A grapple jaw has two side plates, and this piece joins them into a box between its heel tube and its gripping face. Origin at the pivot axis and mid-height, x along the jaw.

- Side plates: inner faces at z ±76 up to x 76, then closing evenly to ±25 at x 196.
- Heel tube: 88.9 mm diameter, at (-32, 106).
- Gripping face: 112 mm high; its root end is at x 118, y -45 to -35.
- A middle plate, z 7 to 22.9, surrounds the tube out to a radius of 62 mm.
- Stub pins with flags of 32 mm radius are pushed in from inside, along the pivot axis.

All of these but the stub pins are welded to it; the pins are screwed to the side plates and come out again. The trunk's weight can pull the face along z with 4.9 kN. The jaw works in rain and snow. 60 needed a year.

One folded strip can reach from face to tube, so the web is laser-cut from 7.94 mm S355 with a single bend of about 20°. Beyond the bend it points at the tube's centre and meets the tube square, which gives an even weld on both sides. It stays about 65 mm from the pivot axis, twice the radius of the stubs' flags.

At the heel end it is 151.9 mm high, a close fit between the side plates. They begin to close before the face's root, so both corners there are cut on a slant, by 19 mm over a length of 89 mm. This leaves 114 mm, nearly the face's own height.

A slot 16 mm high runs 17.5 mm in from the heel end and lets the middle plate's ring through. The trunk's pull gives only 4,900 / (114 × 7.94) = 5 MPa of shear, so strength doesn't set the thickness.

CAD program (FreeCAD, mm):

```python
"""Upper single web."""

import math
import FreeCAD as App
import Part
from FreeCAD import Vector

T6 = 6.35
T8 = 7.94
T10 = 9.53
T13 = 12.7
T16 = 15.88
BEND_R = {T6: 15, T8: 18, T10: 30, T13: 40}  # inside radius by thickness
SEAM = 0.1  # root gap where a cut edge meets a curved or folded face


def polar(r, angle, about=(0, 0)):
    return Vector(about[0] + r * math.cos(math.radians(angle)), about[1] + r * math.sin(math.radians(angle)), 0)


def heading(a, b):
    return math.degrees(math.atan2(b[1] - a[1], b[0] - a[0]))


UPPER_SINGLE = {"gap": 76, "rib": 25, "root": 118}
SINGLE_HEEL = (-32, 106)
HEEL_D = 88.9
RING_R = 62
SINGLE_FACE = [(223, -45), (389, -112), (482, -217)]  # its front, from the first bend on
SINGLE_RAMP = (76, 196)
WEB_WAY, WEB_RUN = -35, 58  # a single jaw's web leaves its heel this way
WEB_END = polar(T8 / 2, WEB_WAY + 90, polar(HEEL_D / 2 + SEAM, WEB_WAY, SINGLE_HEEL))
MIDDLE_Z = 7
MIDDLE_T = T16


def web_path(single):
    return [Vector(single["root"] - SEAM, SINGLE_FACE[0][1] + 5, 0), polar(WEB_RUN, WEB_WAY, WEB_END), WEB_END]


UP = Vector(0, 0, 1)


def strip(path, t):
    """The section of a plate folded once to the left; the metal, t thick, lies left of the path."""
    start, corner, end = path
    before, after = heading(start, corner), heading(corner, end)
    bend = after - before
    r = BEND_R[t]
    centre = polar((r + t) / math.cos(math.radians(bend / 2)), before + bend / 2 + 90, corner)
    outer = [polar(r + t, before - 90 + bend * part, centre) for part in (0, 0.5, 1)]
    inner = [polar(r, before - 90 + bend * part, centre) for part in (1, 0.5, 0)]
    start_in, end_in = polar(t, before + 90, start), polar(t, after + 90, end)
    edges = [
        Part.LineSegment(start, outer[0]),
        Part.Arc(*outer),
        Part.LineSegment(outer[2], end),
        Part.LineSegment(end, end_in),
        Part.LineSegment(end_in, inner[0]),
        Part.Arc(*inner),
        Part.LineSegment(inner[2], start_in),
        Part.LineSegment(start_in, start),
    ]
    return Part.Face(Part.Wire([e.toShape() for e in edges]))


def facet(path, k):
    """The upright plane of a folded plate's k-th flat: x along the path, y up."""
    way = heading(path[k], path[k + 1])
    return App.Placement(path[k], App.Rotation(UP, way) * App.Rotation(Vector(1, 0, 0), 90))


jaw = UPPER_SINGLE

path, half, (start, end) = web_path(jaw), jaw["gap"] - SEAM / 2, SINGLE_RAMP
run = (jaw["root"] - start + 9) / -math.cos(math.radians(heading(*path[:2])))
drop = (jaw["root"] - start) * (jaw["gap"] - jaw["rib"]) / (end - start) + 1

web = strip(path, T8).translated(UP * -half).extrude(UP * (2 * half))

# slot for the middle plate
slot_l, slot_w = 2 * (RING_R - HEEL_D / 2), MIDDLE_T + 2 * SEAM
slot = Part.makeBox(slot_l, slot_w, T8, Vector(WEB_RUN - slot_l / 2, MIDDLE_Z + MIDDLE_T / 2 - slot_w / 2, -T8))
web = web.cut(slot.transformed(facet(path, 1).toMatrix()))

# follows the side plates' ramps
for side in (1, -1):
    corners = [Vector(0, -half * side, 0), Vector(run, -half * side, 0), Vector(0, (drop - half) * side, 0)]
    ramp = Part.Face(Part.makePolygon(corners + corners[:1])).extrude(Vector(0, 0, -T8))
    web = web.cut(ramp.transformed(facet(path, 0).toMatrix()))

result = web.removeSplitter()
Part.show(result)
```
